- A small drive shaft in a robot's wrist: a belt pulley turns one end, a mitre gear on the other end drives the tool axis.
- Positions along the shaft, from the point where the gears' axes cross:
  - gear: bore 8, back at 23, with a shim of 0.5 nominal behind it
  - bearings 8 × 19 × 6: 25 to 31 and 48 to 54, each against a housing step on its inward side, between the two
  - seal lip on the shaft between 32 and 37
  - pulley: bore 8, from 55.5 to 71.5
- Gear and pulley have keyways for 3 × 3 × 10 keys, and each has a set screw that bears on its key and keeps it from sliding along the shaft.
- The shaft must not shift endways, or the gears lose their mesh.
- 1.1 N m peak, reversing; 5100 rpm; grease at the gear end.
- 300 pieces a year.

Torque is no trouble here. Counting only the 6.2 mm left under a keyway, 1.1 N m gives 16 × 1100 / (π × 6.2³) = 24 MPa. End play matters more, because it goes straight into the gear mesh.

So the shaft is caught between the two bearings. A collar 11 mm across and 1.5 thick, from 23.5 to 25, bears on the inner one, where the gear's thrust holds it. The other way, a 0.8 mm circlip in a groove from 54 to 54.9 stops the shaft after 0.1 mm. The gear and its shim rest on the collar's other face, so the shim alone sets the mesh.

The rest is a plain 8 mm shaft, 0.01 under size so that bearings, gear and pulley slide on, from 10 to 71.5, where it ends flush with the pulley. It is turned and grooved from 42CrMo4 and blackened. That alone isn't enough under the seal, whose lip runs at π × 8 × 5100 / 60 000 = 2.1 m/s: turning leaves a fine thread, which carries grease past the lip in one direction of rotation, and unhardened steel wears. So the track from 32 to 37 is left 0.2 over size in turning, induction-hardened to at least 45 HRC before the blackening, and plunge-ground to Ra 0.2 to 0.8 after it. The wheel doesn't travel along the shaft, so it leaves no thread, and it takes the track down to the 7.99 of the rest, because the inner bearing slides over it on its way to the collar. The two keyways are 1.8 deep and face the same way, so both are milled in one clamping.

CAD program (CadQuery, mm):

```python
"""Cross shaft."""

import cadquery as cq

LEAD = 0.5  # lead-in chamfer of seats
WRIST_BEARING = (50, 65, 7)
SHAFT_BEARING = (8, 19, 6)
MITRE = (1, 25, 5.3, 23, 20)  # module, teeth, face, mounting distance, hub
GEAR_SHIM = (8, 14, 0.5)  # DIN 988, picked from 0.1 to 1 behind each mitre gear for 0.03 to 0.08 of backlash
KEY, KEY_DEPTHS = (3, 10), (1.8, 1.4)  # DIN 6885 A: width, length; depth in the shaft and in the hub
CIRCLIP_GROOVE = (7.6, 0.9)
FORK_Y = 45
RETAINER_LIP = 2
WRIST_BEARING_Y = FORK_Y + RETAINER_LIP

GEAR_BACK, COLLAR = MITRE[3] + GEAR_SHIM[2], 1.5
TRUNNION_END_Y = WRIST_BEARING_Y + WRIST_BEARING[2]
GEAR_FRONT = 10
CROSS_SHAFT_END = 71.5
GEAR_KEY_Z, PULLEY_KEY_Z = 17, 61.5  # the keys' middles
KEY_FLOOR = SHAFT_BEARING[0] / 2 - KEY_DEPTHS[0]
CROSS_SHAFT_GROOVE = (CIRCLIP_GROOVE[0] / 2, TRUNNION_END_Y, TRUNNION_END_Y + CIRCLIP_GROOVE[1])  # root radius, from, to


def keyways(*middles):
    """In an 8 mm shaft, facing x."""
    return (
        cq.Workplane("YZ")
        .workplane(offset=KEY_FLOOR)
        .pushPoints([(0, z) for z in middles])
        .slot2D(KEY[1], KEY[0], 90)
        .extrude(KEY_DEPTHS[0] + 1)
    )


def cross_shaft_shape():
    """The seal's track, from 32 to 37, is induction-hardened to at least 45 HRC and plunge-ground to Ra 0.2 to 0.8, flush with the rest."""
    r = SHAFT_BEARING[0] / 2 - 0.005
    root, start, end = CROSS_SHAFT_GROOVE
    corners = [
        (0, GEAR_FRONT),
        (r - LEAD, GEAR_FRONT),
        (r, GEAR_FRONT + LEAD),
        (r, GEAR_BACK),
        (5.5, GEAR_BACK),
        (5.5, GEAR_BACK + COLLAR),
        (r, GEAR_BACK + COLLAR),
        (r, start),
        (root, start),
        (root, end),
        (r, end),
        (r, CROSS_SHAFT_END - LEAD),
        (r - LEAD, CROSS_SHAFT_END),
        (0, CROSS_SHAFT_END),
    ]
    return (
        cq.Workplane("XZ")
        .polyline(corners)
        .close()
        .revolve(360, (0, 0), (0, 1))
        .cut(keyways(GEAR_KEY_Z, PULLEY_KEY_Z))
    )


result = cross_shaft_shape()
```
